- Seat for one drone motor, on top of a moulded mount at the arm's end.
- Datum: motor axis, x along the arm.
- Motors have four M3 screws on the two diagonals at 45 degrees, with opposite screws 16, 19 or 25 mm apart. A shaft end up to 8 mm across may stick out below.
- The mount has four bosses, 7.1 mm across, with M2.5 screws at (±20.5, ±14.5) mm.
- The motor pulls up with 15 N and twists with about 0.3 N m, with steady vibration.
- Six per drone, so each gram counts six times. 12,000 a year.
- Carbon sheet can't be cut in-house.

Three screw spacings on the same diagonals are best served by slots. Each is 3.2 mm wide and runs from 8 to 12.5 mm from the axis, so every spacing between 16 and 25 mm fits. The 8.5 mm centre hole clears the shaft end and leaves 2.1 mm of sheet to each slot.

With the closest screws, 15 N bends the plate with about 110 N mm. Across the roughly 25 mm left between the cuts, 1.6 mm sheet bears around 10 MPa. FR4 carries that easily and we can rout it here; it is also stiffer than phenolic laminate, which matters under a vibrating motor.

The plate is 48 x 36 mm, which leaves 3.5 mm from each boss screw's centre to the edge. Its ends are cut in to 19 mm from the axis between the bosses, where there is no screw to support.

CAD program (build123d, mm):

```python
"""Motor plate."""

from build123d import *

MOTOR_PLATE_T = 1.6
SCREW_HOLE = 2.7
PLATE_SCREWS = (41, 29)
MOTOR_PLATE = [(24, 18), (17, 18), (15, 17.2)]
MOTOR_PLATE_END = [(19, 7), (24, 13)]
MOTOR_HOLE, MOTOR_SLOT_W, MOTOR_SCREWS = 8.5, 3.2, (16, 25)
QUADRANTS = ((1, 1), (-1, 1), (-1, -1), (1, -1))


def corners(pitch):
    """The four points of a rectangular hole pattern."""
    return [(i * pitch[0] / 2, j * pitch[1] / 2) for i, j in QUADRANTS]


def both_sides(half):
    """A closed outline from its half on one side of the x axis."""
    return [*half, *[(x, -y) for x, y in reversed(half) if y]]


def all_round(quarter):
    """A closed outline from its first quadrant."""
    return both_sides([*quarter, *[(-x, y) for x, y in reversed(quarter)]])


def outline(points, radius=0):
    """A face through the points, anticlockwise, with rounded corners."""
    turning = sum(a[0] * b[1] - b[0] * a[1] for a, b in zip(points, [*points[1:], points[0]]))
    with BuildSketch(mode=Mode.PRIVATE) as shape:
        Polygon(*(points if turning > 0 else points[::-1]), align=None)
        if radius:
            fillet(shape.vertices(), radius)
    return shape.sketch


near, far = MOTOR_SCREWS
with BuildPart() as plate:
    with BuildSketch():
        add(outline(all_round(MOTOR_PLATE_END + MOTOR_PLATE), 1.5))
        with PolarLocations((near + far) / 4, 4, start_angle=45):
            SlotCenterToCenter((far - near) / 2, MOTOR_SLOT_W, mode=Mode.SUBTRACT)
    extrude(amount=MOTOR_PLATE_T)
    Hole(MOTOR_HOLE / 2)
    with Locations(*corners(PLATE_SCREWS)):
        Hole(SCREW_HOLE / 2)

result = plate.part
```
